Please design the seal behind the connector plate of an industrial robot's base. It keeps dust and splashes out of the box where the cables arrive.

All positions are from the centre of the opening:
- Opening in the iron base: 590 × 100 mm, corner radius 15. The face around it is left as cast.
- Plate: steel, 660 × 150 × 4 mm, corner radius 8.
- Ten M6 screws at x = 0, ±156 and ±312 mm, y = ±63 mm.
- Round each screw sits a steel ring, 9.1 mm across and 2 mm long, which stops the plate 2 mm from the casting.

The plate comes off for service and goes back on the same seal. The hall is at 10 to 40 °C and is washed down; the box drains below, so the seal never holds standing water. 800 a year.

An as-cast face is uneven, and a 4 mm plate bows between screws 156 mm apart if the seal pushes back hard. Both call for something soft, so this is closed-cell rubber foam. It follows the surface at low pressure and doesn't soak up water.

The sheet is 3 mm thick. The steel rings let it go to 2 mm, a squeeze of one third, however hard the screws are tightened.

It is cut in one piece on a steel-rule die, with no joints to leak. Outline and window follow the plate and the opening, which leaves a frame 25 mm wide along the long sides and 35 mm at the ends.

The ten holes are 9.1 mm, the size of the rings, so the rings stay in the gasket while it is fitted. At the narrowest place, 7.4 mm of foam remains between a hole and the outer edge.

CAD program (CadQuery, mm):

```python
"""Connector gasket."""

import cadquery as cq


class SPONGE:  # closed-cell gaskets of sheet covers; a steel spacer with this wall round each screw sets the gap
    thick = 3
    wall = 1.25


CLEAR = {3: 3.4, 4: 4.5, 5: 5.5, 6: 6.6, 8: 9, 10: 11, 12: 13.5, 16: 17.5, 24: 25}


class PANEL:
    long = 660
    wide = 150
    window = (590, 100)
    screws = 5


def two_rows(long, wide, count):
    return [(long * (k / (count - 1) - 0.5), j * wide / 2) for k in range(count) for j in (-1, 1)]


PANEL_SCREWS = two_rows(PANEL.long - 36, PANEL.wide - 24, PANEL.screws)


def plate(long, wide, thick, r):
    """A flat piece with round corners."""
    return cq.Workplane("XY").rect(long, wide).extrude(thick).edges("|Z").fillet(r)


def spacer_d(screw_d):
    return CLEAR[screw_d] + 2 * SPONGE.wall


holes = cq.Workplane("XY").pushPoints(PANEL_SCREWS).circle(spacer_d(6) / 2).extrude(SPONGE.thick)

result = (
    plate(PANEL.long, PANEL.wide, SPONGE.thick, 8)
    .cut(plate(*PANEL.window, SPONGE.thick, 15))
    .cut(holes)
)
```
